For control surfaces that need a long throw, a micro servo gets an arm that can pull on either side of its output.

- Output spline: 3.8 mm across, 20 serrations 0.15 deep, 2.2 mm long. The user pushes the arm on by hand and secures it with a 1.5 mm screw into the spline's end.
- Pushrods: 0.8 mm wire with a Z-bend, at radii from 4 to 12 mm in steps of 2, on both sides.
- Stall torque: 0.039 N m, all on one pushrod.
- The servo's case rises to 2.25 mm below the spline's tip, 4.25 mm from the axis; the arm must sweep over it.
- 300,000 a year, used outdoors.

The horn must stretch over a spline and take knocks, so I choose nylon, injection moulded with one face flat.

The socket is 3.76 across, 0.04 under the spline, for a push fit that doesn't rattle. It is 2 deep in a hub 5.4 across and 2.8 high. An 0.8 web closes it, with a 1.6 hole for the screw.

The arms lie at the hub's outer end, 1 thick, so their underside clears the case by about 2 mm. They taper from 5.5 at the root to 2.8 at the tip and reach 13.2, which leaves 0.7 beyond the last hole. A pushrod at 12 mm pulls 3.25 N at stall and bends the arm to about 8 MPa beside the hub. The holes are 1 mm, so a Z-bend in 0.8 wire can be worked through.

The part in FreeCAD (millimetres):

```python
"""Long horn, drawn upside down: its flat outer face lies on z = 0 and the socket opens upward. The spline's tip seats at z = 0.8."""

import FreeCAD as App
import Part
from FreeCAD import Vector
from math import acos, cos, pi, sin

FIT = 0.05  # by which the hub's radius narrows toward the socket's mouth, as draft
LEAD_IN = 0.1
SPLINE_D = 3.8
SPLINE_TEETH, SPLINE_DEPTH = 20, 0.15
SPLINE_GRIP = 0.04  # by which the socket of a horn is smaller across
HUB_D, HUB_H, ARM_T, HORN_WEB, HORN_SCREW_HOLE = 5.4, 2.8, 1, 0.8, 1.6
HORN_HOLE, HORN_HOLE_PITCH, HORN_HOLE_FIRST = 1, 2, 4  # for the Z-bend of a 0.8 wire pushrod
LONG_HORN = (2, 13.2, 5.5, 2.8)  # arms, reach, root_w, tip_w


def polar(r, angle):
    return Vector(r * cos(angle), r * sin(angle), 0)


def spline_outline(d):
    """The serration of the output and of the horns, which are a push fit on it."""
    outer, inner = d / 2, d / 2 - SPLINE_DEPTH
    corners = [(outer, -0.12), (outer, 0.12), (inner, 0.38), (inner, 0.62)]
    points = [polar(r, (k + part) * 2 * pi / SPLINE_TEETH) for k in range(SPLINE_TEETH) for r, part in corners]
    return Part.Face(Part.makePolygon(points + [points[0]]))


def lead_in(x, y, z, d, down=False, size=LEAD_IN):
    """The chamfer at the mouth of a hole that runs up from z, or down."""
    return Part.makeCone(d / 2 + size, d / 2 - size, 2 * size, Vector(x, y, z), Vector(0, 0, -1 if down else 1))


arms, reach, root_w, tip_w = LONG_HORN

tip_x = reach - tip_w / 2
holes = range(HORN_HOLE_FIRST, int(reach - 1) + 1, HORN_HOLE_PITCH)
tangent = acos((root_w - tip_w) / 2 / tip_x)
tip = Vector(tip_x, 0, 0)
root_low, root_high = polar(root_w / 2, -tangent), polar(root_w / 2, tangent)
tip_low, tip_high = tip + polar(tip_w / 2, -tangent), tip + polar(tip_w / 2, tangent)
next_root = polar(root_w / 2, 2 * pi / arms - tangent)
arm = [
    Part.LineSegment(root_low, tip_low).toShape(),
    Part.Arc(tip_low, Vector(reach, 0, 0), tip_high).toShape(),
    Part.LineSegment(tip_high, root_high).toShape(),
    Part.Arc(root_high, polar(root_w / 2, pi / arms), next_root).toShape(),
]

outline, drills = [], []
for k in range(arms):
    angle = 360 * k / arms
    outline += [edge.rotated(Vector(0, 0, 0), Vector(0, 0, 1), angle) for edge in arm]
    drills += [Part.makeCylinder(HORN_HOLE / 2, ARM_T + 2, polar(x, 2 * pi * k / arms) - Vector(0, 0, 1)) for x in holes]

part = Part.Face(Part.Wire(outline)).extrude(Vector(0, 0, ARM_T))
part = part.fuse(Part.makeCone(HUB_D / 2, HUB_D / 2 - FIT, HUB_H)).removeSplitter()
part = part.cut(drills)

socket = spline_outline(SPLINE_D - SPLINE_GRIP).extrude(Vector(0, 0, HUB_H))
socket.translate(Vector(0, 0, HORN_WEB))
part = part.cut(socket)
part = part.cut(lead_in(0, 0, HUB_H, SPLINE_D - SPLINE_DEPTH, down=True, size=0.3))
part = part.cut(Part.makeCylinder(HORN_SCREW_HOLE / 2, HUB_H + 2, Vector(0, 0, -1)))

result = part.removeSplitter()
Part.show(result)
```
